Thirty-two of these sheets and one end sheet make the 16.5 mm stator stack of a small three-phase motor. That is 160,000 a year.

- Rotor: 22 mm across, eight poles, about 55 µWb a pole, up to 4,000 rpm.
- Six coils, one to a tooth, each 66 turns of 0.42 wire, are wound in place by a needle. Teeth stand at 30° and every 60° on.
- Plastic liners about 1 mm thick go into the slots.
- End caps grip the stack at its corners in a 49.55 mm seat; the frame is 42 square.
- Four M3 tie screws pass through on a 31 mm square.
- The stack must hold together by itself before it is wound, with no separate fasteners.

At 160,000 a year a progressive die is the natural tool, and it can join the sheets as well. I use 0.5 mm M400-50A, so 33 sheets make 16.5.

The bore is 23, for a 0.5 mm gap round the rotor. Teeth are 3.4 wide: 55 µWb over 3.4 × 16.5 mm is about 1.0 T, well short of saturation. Slots end at 18.5 radius. That leaves 2.5 mm of yoke at the flats, where half the flux makes about 0.7 T. The slot mouths are 2.4 wide for the needle.

Six half-sheared pegs, 1.5 across and 0.3 high, press into the pits of the next sheet. They lie at 19 radius behind the teeth, where tooth and yoke join. The corners are arcs on a 49.5 circle, 0.05 under the caps' seat, and 3.4 holes clear the tie screws.

CAD program (CadQuery, mm):

```python
"""Lamination. The die presses each sheet's pegs into the pits of the next."""

import math
import cadquery as cq

FRAME = 42
HOLE_SQUARE = 31
STACK_D = 49.5
TIE_HOLE = 3.4
SHEET = 0.5
PEG_R, PEG_D, PEG_H, PEG_GRIP = 19, 1.5, 0.3, 0.02  # half-sheared pegs at the teeth's roots interlock the sheets
TEETH, TOOTH_W, FIRST_TOOTH = 6, 3.4, 30
BORE_R, SHOE_R, YOKE_R = 11.5, 12.5, 18.5
SLOT_MOUTH, SLOT_CORNER = 2.4, 0.2


def polar(radius, degrees):
    return radius * math.cos(math.radians(degrees)), radius * math.sin(math.radians(degrees))


TIES = [(x * HOLE_SQUARE / 2, y * HOLE_SQUARE / 2) for x, y in ((1, 1), (-1, 1), (-1, -1), (1, -1))]
PEGS = [polar(PEG_R, FIRST_TOOTH + 360 * k / TEETH) for k in range(TEETH)]


def frame(across):
    return (
        cq.Workplane("XY")
        .rect(FRAME, FRAME)
        .extrude(SHEET)
        .intersect(cq.Workplane("XY").circle(across / 2).extrude(SHEET))
    )


def slot():
    """One winding slot, about +x, between two teeth."""
    shoe_angle, yoke_angle = (
        FIRST_TOOTH - math.degrees(math.asin(TOOTH_W / 2 / radius)) for radius in (SHOE_R, YOKE_R)
    )
    mouth = (
        cq.Workplane("XY")
        .center(SHOE_R - 0.5, 0)
        .rect(4, SLOT_MOUTH)
        .extrude(SHEET)
    )
    return (
        cq.Workplane("XY")
        .moveTo(*polar(SHOE_R, -shoe_angle))
        .lineTo(*polar(YOKE_R, -yoke_angle))
        .threePointArc((YOKE_R, 0), polar(YOKE_R, yoke_angle))
        .lineTo(*polar(SHOE_R, shoe_angle))
        .threePointArc((SHOE_R, 0), polar(SHOE_R, -shoe_angle))
        .close()
        .extrude(SHEET)
        .edges("|Z")
        .fillet(SLOT_CORNER)
        .union(mouth)
    )


def lamination():
    body = frame(STACK_D).cut(cq.Workplane("XY").circle(BORE_R).extrude(SHEET))
    winding_slot = slot()
    for k in range(TEETH):
        body = body.cut(winding_slot.rotate((0, 0, 0), (0, 0, 1), 360 * k / TEETH))
    return body.cut(cq.Workplane("XY").pushPoints(TIES).circle(TIE_HOLE / 2).extrude(SHEET))


pegs = cq.Workplane("XY").pushPoints(PEGS).circle((PEG_D + PEG_GRIP) / 2).extrude(SHEET + PEG_H)
pits = cq.Workplane("XY").pushPoints(PEGS).circle(PEG_D / 2).extrude(PEG_H)

result = lamination().union(pegs).cut(pits)
```
